At the lower end of a drone motor's shaft, something must keep the lower bearing's inner ring on the shaft. The rotor pulls the shaft upward with up to 150 N, and this part passes that pull to the ring.

Datum: the bearing's lower face, on the shaft's axis. The inner ring is 12 mm inside and 17.1 outside. The outer ring starts at 17.7 mm and stands still. The shaft ends 0.3 mm above the datum and has an M5 thread in its end. A motor controller lies 6 mm below the datum, and an M5 button head, 2.75 mm high and 9.5 across, has to fit in that space as well.

Damp air reaches it. We need 900 a year.

A thick washer does this job. It is 15.8 mm across, wide enough to bear on the inner ring outside the 12 mm shaft and well clear of the still outer ring. Because the shaft ends 0.3 mm short, the washer clamps the ring and not the shaft.

At 2 mm thick, washer and screw head together take 4.75 mm, which leaves 1.25 mm to the controller. The 150 N pull shears it round the screw head with 150/(π x 9.5 x 2) = 2.5 MPa, so the screw's own tightening is the larger load.

The hole is 5.5 mm for the M5 screw. I turn it from 303 stainless and passivate it against the damp. The face that bears on the ring is faced true, so that it doesn't tilt the ring.

The model, in FreeCAD:

```python
"""Shaft retainer. The datum, the bearing's lower face, lies at z = 7 (CARRIER_Z); z points up along the shaft."""

import FreeCAD as App
import Part
from FreeCAD import Vector

CLEAR = {3: 3.4, 4: 4.5, 5: 5.5, 6: 6.4, 8: 8.4}  # clearance holes
CARRIER_Z = 7
RETAINER_T = 2


def cylinder(bore_r, r, z0, z1, edge=0.3):
    """The half section of a ring whose outer edges are chamfered."""
    return [(bore_r, z0), (r - edge, z0), (r, z0 + edge), (r, z1 - edge), (r - edge, z1), (bore_r, z1)]


RETAINER_TURNED = cylinder(CLEAR[5] / 2, 7.9, CARRIER_Z - RETAINER_T, CARRIER_Z)


def turn(points):
    """The body of revolution of a half section about the z axis."""
    corners = [Vector(r, 0, z) for r, z in points]
    face = Part.Face(Part.makePolygon(corners + corners[:1]))
    return face.revolve(Vector(0, 0, 0), Vector(0, 0, 1), 360)


result = turn(RETAINER_TURNED)
Part.show(result)
```
